Six M8 screws press a 316 stainless lid onto a pressure vessel, and something must keep their tips from digging into it. The screws stand on a 70 mm circle, each pushing 6 kN through a flat tip of 6.4 mm. The lid's flange is 76 mm across, around a 50 mm boss with a 0.8 mm fillet at its foot. The nut that carries the screws leaves 4 mm above the flange. The part must pass through that nut's M80 × 2 thread, but not through the 52 mm opening in its roof, so that it stays with the lid. Temperature reaches 300 °C. We need 160 a year.

Under each tip the pressure is 6,000 N/32 mm² = 187 MPa, and the screw turns as it presses. Annealed 316 at 300 °C would dent and gall, so the tips need a hard face.

A flat ring does this for all six. It is turned from hollow bar in 420 stainless, hardened to 48 HRC, and ground on both faces so that it lies flat and shares the load. At 3 mm thick, it leaves 1 mm free under the nut's roof.

The outside is 77 mm. That passes the nut's thread, whose crests stand at 77.8 mm, and covers the full width of the tips, which reach out to 76.4 mm. It is far too wide for the 52 mm opening, so the ring stays captive.

The bore is 50.4 mm, which centres it on the boss. A 0.8 mm chamfer at the lower edge clears the fillet; without it the ring would ride up and rock.

The model, in CadQuery:

```python
"""Thrust ring."""

import cadquery as cq

RING_D, RING_BORE, RING_T, RING_EDGE = 77, 50.4, 3, 0.8

ring = (
    cq.Workplane("XY")
    .circle(RING_D / 2)
    .circle(RING_BORE / 2)
    .extrude(RING_T)
    .faces("<Z")
    .edges(cq.selectors.RadiusNthSelector(0))
    .chamfer(RING_EDGE)
)

result = ring
```
